Under the front edge of a robot's deck we need a mount for its controls, low enough for a foot. Datum: robot centre, on the deck's lower face, 96 mm above the floor; x right, y ahead.

The deck ends at y 230 and offers two M5 bolts at x ±46, y 180. The mount carries:

- a 22 mm stop button, head 40 mm across, standing out 19 mm
- two 12 mm sockets with 15 mm flanges
- a snap-in rocker switch, cut-out 12.9 × 19.2 mm
- a 50 W brake resistor that must shed its heat here, with M2.5 screws at (20, 190.7) and (−20, 169.3)

People kick the button with up to 200 N, level and rearwards. Shins should meet the deck before the button. Stay 40 mm clear of the floor, which is mopped. Ten a year.

Kicks and heat both call for metal. I use 2.66 mm S235, laser cut, bent once to 90° and zinc plated against mop water.

The panel stands upright at y 207, so the button's head ends at y 226, 4 mm behind the deck's edge. The controls sit 30 mm below the deck, which keeps the head 10 mm clear of the deck. The panel drops 47 mm and ends 49 mm above the floor.

A 200 N kick at 30 mm makes 6 N m. Across the bolt line, 128 mm less two 5.5 mm holes, that is 43 MPa against a yield of 235.

The 128 mm width takes the button in the middle, the charging socket to its right, and the USB socket and rocker to its left, with their flanges clear of the head. The resistor lies flat under the top leg, which spreads its heat. Its M2.5 threads are tapped straight into the sheet, nearly six turns deep.

CAD program (build123d, mm):

```python
"""Switch bracket."""

from math import radians, tan
from build123d import *

CASTER_H, CASTER_SEAT = 100, 4  # the usual mounting height of a 75 mm stem caster, sunk into the deck
DECK_Z = CASTER_H - CASTER_SEAT  # the deck's lower edge above the floor
BACKING_T = 2.66
PANEL_Y, PANEL_HALF, PANEL_DROP, PANEL_AXIS = 207, 64, 47, 30  # upright under the deck, which keeps drips off it; the stop's head ends 4 inside the deck's edge, where a toe reaches it
PANEL_BEND = 90
BUTTON_X, CHARGE_X, SWITCH_X, INLET_X = 0, 40, -52, -30
PANEL_BOLTS = [(x, 180) for x in (-46, 46)]
ROCKER = (12.7, 19)
RESISTOR_AT, RESISTOR_HOLES = (0, 180), [(-10.7, -20), (10.7, 20)]  # the steel bracket is its heat sink


def outline(corners, on=Plane.XZ):
    """A polygon; a corner's third number rounds it."""
    with BuildSketch(on) as sketch:
        Polygon(*[c[:2] for c in corners], align=None)
        for x, y, radius in (c for c in corners if len(c) == 3):
            fillet(sketch.vertices().sort_by_distance((x, y, 0))[0], radius)
    return sketch.sketch


def hung(x, y, z, turn=0):
    """A place under the bracket's top leg: what stands on z = 0 hangs down from it."""
    return Location((x, y, z), turn) * Rotation(0, 180, 0)


def spots(place, holes):
    return [tuple((place * Location(hole)).position)[:2] for hole in holes]


ON_RESISTOR = hung(*RESISTOR_AT, DECK_Z - BACKING_T, 90)
RESISTOR_SCREWS = spots(ON_RESISTOR, RESISTOR_HOLES)
PANEL_BACK, PANEL_CORNER = 161, 4
PANEL_HOLES = [(BUTTON_X, 22.3), (CHARGE_X, 12.3), (INLET_X, 12.3)]  # IEC 60947 22 mm push button; GX12 socket; USB-C socket
ROCKER_HOLE = [size + 0.2 for size in ROCKER]
PANEL = Location((0, PANEL_Y, 0), (-PANEL_BEND, 0, 0))  # z out of the panel's face, y down it from the bend

t = BACKING_T
on_face = lambda down, out: tuple((PANEL * Location((0, down, out))).position)[1:]
knee = on_face(t * tan(radians(PANEL_BEND / 2)), -t)
side = [(PANEL_BACK, 0), (PANEL_Y, 0, 2 * t), on_face(PANEL_DROP, 0), on_face(PANEL_DROP, -t), (*knee, t), (PANEL_BACK, -t)]
with BuildPart() as bracket:
    extrude(outline(side, Plane.YZ), PANEL_HALF, both=True)
    corners = bracket.edges().filter_by(lambda edge: abs(edge.length - t) < 0.01 and edge.geom_type == GeomType.LINE)
    fillet(corners, PANEL_CORNER)
    with Locations(PANEL_BOLTS):
        Hole(2.75)
    with Locations(RESISTOR_SCREWS):
        Hole(1.25)
    with BuildSketch(Plane(PANEL)):
        for x, d in PANEL_HOLES:
            with Locations((x, PANEL_AXIS)):
                Circle(d / 2)
        with Locations((SWITCH_X, PANEL_AXIS)):
            Rectangle(*ROCKER_HOLE)
    extrude(amount=-t, mode=Mode.SUBTRACT)

result = bracket.part
```
